- Holds two cable pairs side by side on a circuit card, so that their wires meet the right pads for soldering, and keeps them there afterwards.
- Pairs: flat ovals, 1.6 mm wide and 1.0 mm high, lying on the card 2.4 mm either side of its centreline.
- Card: flat, with housing posts over its edges from 4.6 mm off the centreline. Housing roof 4.3 mm above the card.
- Soldering starts about 2 mm ahead of the front one.
- It is glued to both pairs and card. The assembler checks by eye that the pairs are seated.
- Two per plug, four per cable: 400,000 a year.
- No load in use; indoors, 0 to 70 °C.

Placing each pair by hand on every card would be slow and uneven, so a small comb spaces them. Nothing on the comb finds the card, so a simple jig must hold comb and card on one centreline until the glue has set. Clear polycarbonate lets the assembler see the pairs through it, and it softens only near 145 °C, which helps beside a soldering iron. Injection moulding suits the number.

The comb is 8.4 mm wide, 3.0 mm long and 2.0 mm high. That stays 0.4 mm clear of the posts on each side. Two grooves, 1.65 mm wide at the mouth and 1.0 mm deep, drop over the pairs. Their draft leaves 1.62 mm at half height, where the pairs are widest, so about 0.02 mm is to spare in width. They are as deep as the pairs are high, so the foot still reaches the card for glue.

A third slot, 1.3 mm wide, lies between them. Without it the middle would be a lump over 3 mm wide and 2 mm high, which could sink as it cools; with it, every wall is close to 1 mm. All three grooves open downward with 1.5° of draft, so the mould needs no slides.

CAD program (OpenSCAD, mm):

```openscad
// Pair former. A comb that is glued on the pairs, and places them on the card for soldering

$fn = 96;

edge_r = 0.3;
draft_in = 1.5;
snug = 0.05;
pair_w = 1.6;
pair_h = 1.0;
pair_x = 2.4;
former_w = 8.4;
former_l = 3.0;
former_h = 2.0;
former_slot = 1.3;

eps = 0.01;
slope = tan(draft_in);

// Block with drafted sides; the rounded corners lean inwards at a constant radius
module former() {
    hull()
        for (sx = [-1, 1], sy = [-1, 1])
            translate([sx * (former_w / 2 - edge_r), sy * (former_l / 2 - edge_r), 0])
                multmatrix([
                    [1, 0, -sx * slope, 0],
                    [0, 1, -sy * slope, 0],
                    [0, 0, 1, 0],
                    [0, 0, 0, 1]
                ])
                    cylinder(h = former_h, r = edge_r);
}

// Channel along Y, w wide at the bottom face and narrowing upwards
module channel(w) {
    bottom = w / 2 + eps * slope;
    top = w / 2 - pair_h * slope;
    rotate([90, 0, 0])
        linear_extrude(height = 2 * former_l, center = true)
            polygon([[-bottom, -eps], [bottom, -eps], [top, pair_h], [-top, pair_h]]);
}

module pairs() {
    for (x = [-pair_x, pair_x])
        translate([x, 0, 0])
            channel(pair_w + snug);
}

module slot() {
    channel(former_slot);
}

difference() {
    former();
    pairs();
    slot();
}
```
